A diaphragm pump of 170 g shakes inside a table-top plastic box, and this part holds it there and keeps the shaking out of the shell. It grips the pump's motor, 28 mm across and 38 mm long, whose axis lies level. The pump's head, 34 mm across, clears the box's floor by 1.3 mm, and two polyurethane tubes, 13 mm long but with only 2 mm free between the nipples, join it to valves that are clamped in the shell. Two posts, 5.8 mm across at the top, stand 23.5 mm either side of that axis. Ribs round them end 1.5 mm below the axis, and the post tops are 1 mm above it. A screw with a 9 mm washer closes down on each post. The box warms by some 20 K in a session. One is needed per unit, 30,000 a year.

The pump should touch nothing stiff, so the mount is a single EPDM piece: a sleeve round the motor with a lug on each side. EPDM keeps its spring in the warm box.

The sleeve is 24 mm long with a 2.9 mm wall. Its bore is 27.2 mm, 0.8 mm under the motor, so it stretches by 3% and grips without a clamp.

The lugs lie level with the axis, 13 mm wide and 3 mm thick, with 6 mm holes that drop over the posts. Ribs and post tops are 2.5 mm apart, so the washer squeezes each lug by 0.5 mm and then stops on the post. The screw can't crush the rubber. On the motor the sleeve grows from 33 to some 33.7 mm across. Between sleeve and washer 2.2 mm of rubber then remain to take up the shaking, and the ribs below end 0.7 mm from the sleeve. The two tubes, with only 2 mm free, are stiff and lead much of the shaking past the rubber, so the damping needs a test with them fitted. If too much comes through, the tubes must be of soft silicone, and the head then needs a soft rest of its own.

It is pressed from a weighed charge, round a mandrel that draws out sideways. The pump head overhangs the sleeve, 1.3 mm above the floor, and the lugs are soft in tilt, so the tubes help to carry it. A drop test should follow.

The model, in CadQuery:

```python
"""Pump mount. A rubber sleeve along X that hangs the pump between two posts."""

import cadquery as cq

BOSS_D = 6
MOTOR_D = 28
MOUNT_L = 24
MOUNT_WALL = 2.5
MOUNT_GRIP = 0.8
LUG_Y = 23.5
LUG_W = 13
LUG_T = 3

sleeve = cq.Workplane("YZ").circle(MOTOR_D / 2 + MOUNT_WALL).extrude(MOUNT_L / 2, both=True)
lugs = (
    cq.Workplane("XY")
    .slot2D(2 * LUG_Y + LUG_W, LUG_W, 90)
    .extrude(LUG_T / 2, both=True)
)
bore = cq.Workplane("YZ").circle((MOTOR_D - MOUNT_GRIP) / 2).extrude(MOUNT_L / 2, both=True)
holes = (
    cq.Workplane("XY")
    .pushPoints([(0, -LUG_Y), (0, LUG_Y)])
    .circle(BOSS_D / 2)
    .extrude(LUG_T, both=True)
)

result = sleeve.union(lugs).cut(bore).cut(holes)
```
